- An air cylinder presses a rubber pad on a felt belt, so that a moving bridge can pull the belt. This part joins pad and cylinder.
- Datum: middle of the underside of the cylinder's end plate, z up.
- End plate: 40 (x) x 22 (y) x 6 mm. Two M3 threads in its front face, y = -11, at x ±5, z 3.
- Pad: 36 x 20 x 3 mm, centred below the plate. At most 5 mm may lie between plate and pad.
- When raised, the plate stops 1 mm below the cylinder's body, whose front face is at y = -10.5.
- Load: 220 N upward through the pad, and about 110 N along y while pulling.
- Dry, with fibre dust. The pad wears and is replaced together with this part.
- 400 a year.

The press force should go straight from pad to end plate, and the screws should only hold the part on. An angle does both. Its 25 mm leg lies under the plate, and its upright leg covers the plate's front and takes the two M3 screws.

It is sawn 40 mm long from 6063 angle, 25 x 15 x 3 mm, and needs only two 3.4 mm holes. Inside, the long leg measures 22 mm, the depth of the plate, so the whole plate bears on it. The pad is bonded underneath on a flat 40 x 25 mm face.

The upright leg rises 6 mm above the plate. When the clamp lifts, it passes in front of the cylinder's body with 0.5 mm to spare. Two screws from the front free the shoe with its pad, and the cylinder stays in place.

The part in build123d (millimetres):

```python
"""Clamp shoe."""

from functools import cache
from build123d import *

CLEAR = {3: 3.4, 4: 4.5, 5: 5.5, 6: 6.6, 8: 9, 10: 11, 14: 15.5}
UP = (0, 0, 1)
RIGHT = (1, 0, 0)
BACK = (0, 1, 0)
CUT = Mode.SUBTRACT
STANDING = (Align.CENTER, Align.CENTER, Align.MIN)


def facing(point, way):
    """The place at a point whose z points that way."""
    return Plane(point, x_dir=BACK if way[0] else RIGHT, z_dir=way).location


def about(size):
    return -size / 2, size / 2


def grid(xs, ys, zs):
    return [(x, y, z) for x in xs for y in ys for z in zs]


def pegs(points, way, d, length, mode=Mode.ADD):
    with Locations(*[facing(p, way) for p in points]):
        Cylinder(d / 2, length, align=STANDING, mode=mode)


def drill(points, way, d, depth):
    pegs(points, way, d, depth, CUT)


def plane_across(axis, at):
    return {"x": Plane.YZ.offset(at), "y": Plane.XZ.offset(-at), "z": Plane.XY.offset(at)}[axis]


def outline(corners, plane):
    """A sketch through corners (u, v) or (u, v, radius)."""
    with BuildSketch(plane) as sketch:
        Polygon(*[c[:2] for c in corners], align=None)
        for u, v, r in [c for c in corners if len(c) == 3]:
            fillet(sketch.vertices().sort_by_distance((u, v, 0))[0], r)
    return sketch.sketch


def prism(corners, axis, span, mode=Mode.ADD):
    """An outline in the other two coordinates, extruded along the axis."""
    way = {"x": RIGHT, "y": BACK, "z": UP}[axis]
    extrude(outline(corners, plane_across(axis, min(span))), abs(span[1] - span[0]), dir=way, mode=mode)


CLAMP_PLATE = (40, 22, 6)
SHOE = (40, 25, 15)
SHOE_T = 3
SHOE_SCREWS = grid(about(10), [0], [SHOE_T + CLAMP_PLATE[2] / 2])


@cache
def make_clamp_shoe():
    """An angle that carries the pad; the origin is on its corner."""
    w, depth, h = SHOE
    with BuildPart() as p:
        prism([(0, 0), (depth, 0), (depth, SHOE_T), (SHOE_T, SHOE_T), (SHOE_T, h), (0, h)], "x", about(w))
        drill(SHOE_SCREWS, BACK, CLEAR[3], SHOE_T)
    return p.part


result = make_clamp_shoe()
```
